A comb of tines draws out from under cut sheet by 800 mm. Two other arms guide it; this part only carries the rack that moves it.

- Datum: the middle of the comb's back bar, at its top face. The bar is 80 mm wide. Forward is toward the tines' tips.
- The rack is 890 mm long, 22 wide and 24 high, on a 5 mm bed 60 mm above the datum. Four M6 x 30 screws, 250 mm apart, go down through it and reach 8 mm below the bed. Looking forward, the rack's back lies 50 mm to the left of the datum and its screws 58 mm; the first screw is 430 mm forward.
- The pinion meets the rack from one side, 400 mm forward of the datum when the comb is in and 1200 when it is out.
- On the other side, a second comb's arm passes 90 mm from the rack's back.
- Drag is about 870 N, and the helical teeth push sideways with nearly two fifths of it.
- 20 a year.

A rack needs a straight seat with threads, and backing against the teeth's push. The guide arms carry the weight. I use a 100 x 60 x 6 mm hollow section in S235, flat on the back bar, so its top is the 60 mm level that the rack wants. It keeps 80 mm from the second comb's arm; its width lies toward the pinion, and passes 3 mm under the washer on the pinion's end, so the rack's bed must stay at least 4 mm thick.

The 6 mm wall gives each M6 screw one diameter of thread. A thinner wall would hold less.

The arm is 1310 mm long. It begins flush with the bar's rear face and ends 1270 mm forward of its middle, so the rack covers the pinion's whole way with at least 40 mm to spare at each end.

Its weak spot is that only the bar holds it, and that sets its width. The teeth are 4.5 mm deep and mesh by only 4 mm. A thick sheet drags in full until the tines' tips leave its edge, 90 mm before the end of the stroke. A tube 40 mm wide would then bend about 3 mm aside, and the guide arms' bending adds more than 1 mm: the pinion could skip.

At 100 mm the tube is nearly ten times as stiff against that push. The pinion then meets it 1070 mm from the bar, and 340 N x 1070³ / (3 x 210,000 x 2.27 million) gives 0.3 mm. The push returns through the two guide arms, tubes 40 mm wide that are gripped 270 mm nearer the bar than the pinion: 340 N x (1070³ - 270³) / (3 x 210,000 x 2 x 232,000) adds 1.4 mm. The back bar's own bending adds 0.6 mm, so the rack stands 2.3 mm aside and 1.7 mm of mesh is left. It would take 1.7 times the drag to part the teeth. If full drag lasted to the end of the stroke, the rack would stand 2.9 mm aside. The mesh still has to be tried under load; if the pinion skips, a track roller must back the rack. The arm weighs 18 kg, 7 more than the narrow tube, and the guide arms carry that too.

The tube is sawn, welded, straightened and then drilled, so that the rack's holes lie true.

CAD program (CadQuery, mm):

```python
"""Comb drive arm. The brief's datum lies at (0, 980, 1349) here; forward is -Y and up is +Z."""

import cadquery as cq

PLATE = 20  # thickness of the plate over the guide arms' blocks
EDGE_BREAK = 0.4
BED = 5
G25_TOP = BED + 36
M2_HEIGHT, M2_SCREW, M2_LENGTH, M2_SEAT, M2_PITCH = 22, 6, 30, BED + 17, 250
RIB_Z = 1470
COMB_ARM = (100, 60, 6)  # wide, so that the teeth's push doesn't bend it out of mesh
COMB_DRIVE_X = 90  # the tube's middle; its width lies toward the pinion, and passes 3 under its end washer
COMB_ARM_Y = (-290, 1020)
COMB_ARM_TOP = RIB_Z - PLATE - G25_TOP
COMB_RACK, COMB_RACK_L = (COMB_DRIVE_X - 18, 620, COMB_ARM_TOP), 890  # the rack runs from here along -Y


def hollow(width, height, wall):
    """A hollow section; those of steel are hot-finished, EN 10210. Its inner corners are drawn sharp"""
    return (
        cq.Sketch()
        .rect(width, height)
        .vertices()
        .fillet(wall)
        .reset()
        .rect(width - 2 * wall, height - 2 * wall, mode="s")
    )


def screw_row(length, pitch):
    count = int((length - 40) // pitch) + 1
    return [length / 2 + pitch * (k - (count - 1) / 2) for k in range(count)]


arm = (
    cq.Workplane("XZ", origin=(COMB_DRIVE_X, COMB_ARM_Y[0], COMB_ARM_TOP - COMB_ARM[1] / 2))
    .placeSketch(hollow(*COMB_ARM))
    .extrude(COMB_ARM_Y[0] - COMB_ARM_Y[1])
)

# Tapped holes for the rack's screws, which run on past their tips.
taps = (
    cq.Workplane("XY", origin=COMB_RACK)
    .workplane(offset=M2_SEAT)
    .pushPoints([(M2_SCREW + 2 - M2_HEIGHT, -u) for u in screw_row(COMB_RACK_L, M2_PITCH)])
    .circle(M2_SCREW / 2)
    .extrude(-(M2_LENGTH + 12))
)
arm = arm.cut(taps)

# Chamfers the sawn ends.
arm = arm.faces("<Y or >Y").edges().chamfer(EDGE_BREAK)

result = arm
```
